On a magnetic drill the head slides up and down a column, and this adjustable rail guides one side of it and sets its friction. Measure forward from the column's seat, sideways from the centre plane and up from the rail's foot. The slide's dovetail tail lies 8 to 20 mm forward; its 60 degree flank is 35 mm from the centre at the front and widens rearwards. The channel's side wall is at 55 mm. Through it, six M5 set screws press the rail, 10.5 mm forward, at heights 37, 97, 157, 217, 322 and 382. M5 fixing screws stand 48.5 mm from the centre: from the front at 37, 97, 157 and 217, from behind at 334 and 375, where the head hides the front. These two pass through 6 mm holes in the column and reach 14 mm into the rail. The column ends at 455. A hard push near the top of the stroke pulls the tail forward against the rail with about 2.3 kN; swarf and emulsion are about. Yearly need: 150.

The rail has to slide sideways under its screws, resist wear and stay straight. I use 6061-T6, sawn from an extruded section with stock, milled on the working faces and hard-anodised 25 µm thick.

It is 455 mm long and 20 mm deep. Its lip reaches over the dovetail tail at 60 degrees, and the foot behind leaves the tail 0.5 mm free, so the tail bears on the flank.

The outer side stops 0.5 mm short of the channel wall, which gives the rail room to back off. The four front holes are 6 mm for M5 screws, so they allow that movement, and their heads sink below the face. The upper two fixings are threads in the rail's back, because no key reaches them from the front once the head is on.

The model, in OpenSCAD:

```openscad
// Gib rail.
//
// Forward is -x, and the column's seat lies at x = -72. The centre plane is y = 0,
// with the rail on its -y side. The rail's foot is at z = 216.

$fn = 96;
eps = 0.01;

FRAME_FRONT = -92;
FRAME_TOP = 671;
CHANNEL_FLOOR = -72;
CHANNEL_HALF = 55;
LAND_HALF = 38;
RAIL_BOTTOM = 216;
RAIL_SCREW_Y = 48.5;
GIB_ROOM = 0.5;
RAIL_SCREWS = [253, 313, 373, 433, 538, 598];  // heights of the set screws; the first four are also those of the front screws
RAIL_HOLES = [for (i = [0:3]) [RAIL_SCREWS[i], -RAIL_SCREW_Y]];
GIB_TOP_HOLES = [for (z = [550, 591]) [z, -RAIL_SCREW_Y]];
DOVETAIL_HALF = 35;
DOVETAIL_DEPTH = 12;
DOVETAIL_ANGLE = 60;
SLIDE_BACK = FRAME_FRONT + DOVETAIL_DEPTH;
PITCH = 0.8;  // M5

RAIL_THICKNESS = CHANNEL_FLOOR - FRAME_FRONT;

function slope(x) = [x, -(DOVETAIL_HALF + 0.03 + (x - FRAME_FRONT) / tan(DOVETAIL_ANGLE))];

// The gib, which has room to back off.
module rail_section() {
    ledge = SLIDE_BACK + 0.5;
    back = CHANNEL_HALF - GIB_ROOM;
    polygon([
        [FRAME_FRONT, -back],
        slope(FRAME_FRONT),
        slope(ledge),
        [ledge, -LAND_HALF],
        [CHANNEL_FLOOR, -LAND_HALF],
        [CHANNEL_FLOOR, -back],
    ]);
}

// Places a cutter at a [z, y] spot, with its +z pointing into the rail.
module front(spot) {
    translate([FRAME_FRONT, spot[1], spot[0]]) rotate([0, 90, 0]) children();
}

module seat(spot) {
    translate([CHANNEL_FLOOR, spot[1], spot[0]]) rotate([0, -90, 0]) children();
}

module hole(d, depth) {
    translate([0, 0, -eps]) cylinder(d = d, h = depth + eps);
}

module rail() {
    difference() {
        translate([0, 0, RAIL_BOTTOM])
            linear_extrude(FRAME_TOP - RAIL_BOTTOM) rail_section();

        for (spot = RAIL_HOLES) front(spot) {
            hole(6, RAIL_THICKNESS + eps);
            hole(9.5, 6);
        }

        // tapped holes from the seat, the upper one drilled on through to the front
        for (spot = GIB_TOP_HOLES) seat(spot) hole(5, 15.5);
        seat(GIB_TOP_HOLES[0]) hole(5 - PITCH, 15.5 + 2 * PITCH);
        seat(GIB_TOP_HOLES[1]) hole(5 - PITCH, RAIL_THICKNESS + eps);
    }
}

rail();
```
